- Job: anchors the dead end of a counterweight's toothed belt on a motor bracket.
- Datum: the motor's axis in the bracket's flat face; x outboard, y up, z out of the face.
- Bracket: an M3 threaded insert at x 10, y -33, and a locating hole 3.3 mm across and 2.4 mm deep at x 10, y -42.
- Belt: GT2, 6 mm wide and 1.4 mm thick, with 0.75 mm teeth. It arrives from below at x -0.4. The bracket leans back 5 degrees while the belt hangs plumb, so its middle lies at z 6.7 at y -53 and z 8.0 at y -38.
- A sensor board stands at x 8.9 and beyond, below y -51.
- Load: 3 N steady, 25 N if the weight catches. The belt must come off the bracket for service.
- Needed: 20 a year.

A toothed belt holds best on itself: it goes round a 3 mm steel pin and its teeth mesh below. Two thicknesses less one tooth make about 2.05 mm, so the slot is 2.2 mm wide. It opens to 6.3 mm round the pin.

Because the belt crosses the part at 5 degrees, the pocket is 9.2 mm deep for a 6 mm belt, with 2.4 mm walls in front and behind. The belt pulls nearer the front wall, which at 25 N takes about 15 N from the pin: 15 / (3 x 2.4) = 2.1 MPa, which PETG stands.

The body is 13 x 20 x 14 mm and ends at x 6.1, 2.8 mm clear of the sensor board. A 3 mm ear takes one M3 screw, and a 3 mm peg stops the part turning about it. It is printed upright and solid, and the pin's hole is drilled to 3.1 mm.

The model, in build123d:

```python
"""Right cleat."""

from build123d import *

CUT = Mode.SUBTRACT
M3_CLEAR = 3.4
DRILLED_PLAY = 0.1
BELT_BACK = 0.4
LOOP_PIN_D, LOOP_ROOM, LOOP_TAPER, LOOP_SLOT = 3, 6.3, 5, 2.2  # a belt's end goes round a pin, and meshes with itself in the slot
ROLLER_ROOT = 13
ROLLER_X = 13.5
SHEAVE_ROOT = 20
ROLLER_R, SHEAVE_R = ROLLER_ROOT / 2 + BELT_BACK, SHEAVE_ROOT / 2 + BELT_BACK  # to the belt's pitch line
FALL_X = ROLLER_X + ROLLER_R - SHEAVE_R
CLEAT_X, CLEAT_W, CLEAT_TOP, CLEAT_BOTTOM, CLEAT_T, CLEAT_WALL, CLEAT_PIN_UP = FALL_X - SHEAVE_R, 13, -33, -53, 14, 2.4, -38
CLEAT_EAR, CLEAT_EAR_T, PEG_D, PEG_L, PEG_UP = 7, 3, 3, 2, -42


def slab(x, y, z, mode=Mode.ADD):
    """A box between three pairs of bounds."""
    with Locations((sum(x) / 2, sum(y) / 2, sum(z) / 2)):
        Box(abs(x[1] - x[0]), abs(y[1] - y[0]), abs(z[1] - z[0]), mode=mode)


def rod(d, z, at=(0, 0), mode=Mode.ADD):
    """A cylinder between two heights."""
    with Locations((*at, sum(z) / 2)):
        Cylinder(d / 2, abs(z[1] - z[0]), mode=mode)


def loop_section(plane, behind, ahead):
    """The room for a belt's end: round a pin at the origin, and doubled in the slot toward +Y."""
    half = [(LOOP_ROOM / 2, -behind), (LOOP_ROOM / 2, LOOP_PIN_D / 2), (LOOP_SLOT / 2, LOOP_TAPER), (LOOP_SLOT / 2, ahead)]
    with BuildSketch(plane) as section:
        Polygon(*half, *[(-x, y) for x, y in half[::-1]], align=None)
    return section.sketch


side = 1

with BuildPart() as cleat:
    with BuildSketch():
        with Locations((CLEAT_X, (CLEAT_TOP + CLEAT_BOTTOM) / 2)):
            RectangleRounded(CLEAT_W, CLEAT_TOP - CLEAT_BOTTOM, 1)
    extrude(amount=CLEAT_T)
    slab((CLEAT_X, FALL_X), (PEG_UP, CLEAT_TOP), (0, CLEAT_EAR_T))
    with BuildSketch():
        with Locations((FALL_X, (CLEAT_TOP + PEG_UP) / 2)):
            SlotCenterToCenter(CLEAT_TOP - PEG_UP, CLEAT_EAR, rotation=90)
    extrude(amount=CLEAT_EAR_T)
    rod(PEG_D, (-PEG_L, 0), (FALL_X, PEG_UP))
    rod(M3_CLEAR, (0, CLEAT_EAR_T), (FALL_X, CLEAT_TOP), CUT)
    downward = Plane((CLEAT_X, CLEAT_PIN_UP, CLEAT_WALL), x_dir=(-1, 0, 0), z_dir=(0, 0, 1))
    extrude(loop_section(downward, CLEAT_TOP - CLEAT_PIN_UP, CLEAT_PIN_UP - CLEAT_BOTTOM), CLEAT_T - 2 * CLEAT_WALL, mode=CUT)
    rod(LOOP_PIN_D + DRILLED_PLAY, (0, CLEAT_T), (CLEAT_X, CLEAT_PIN_UP), CUT)
    if side < 0:
        mirror(about=Plane.YZ, mode=Mode.REPLACE)

result = cleat.part
```
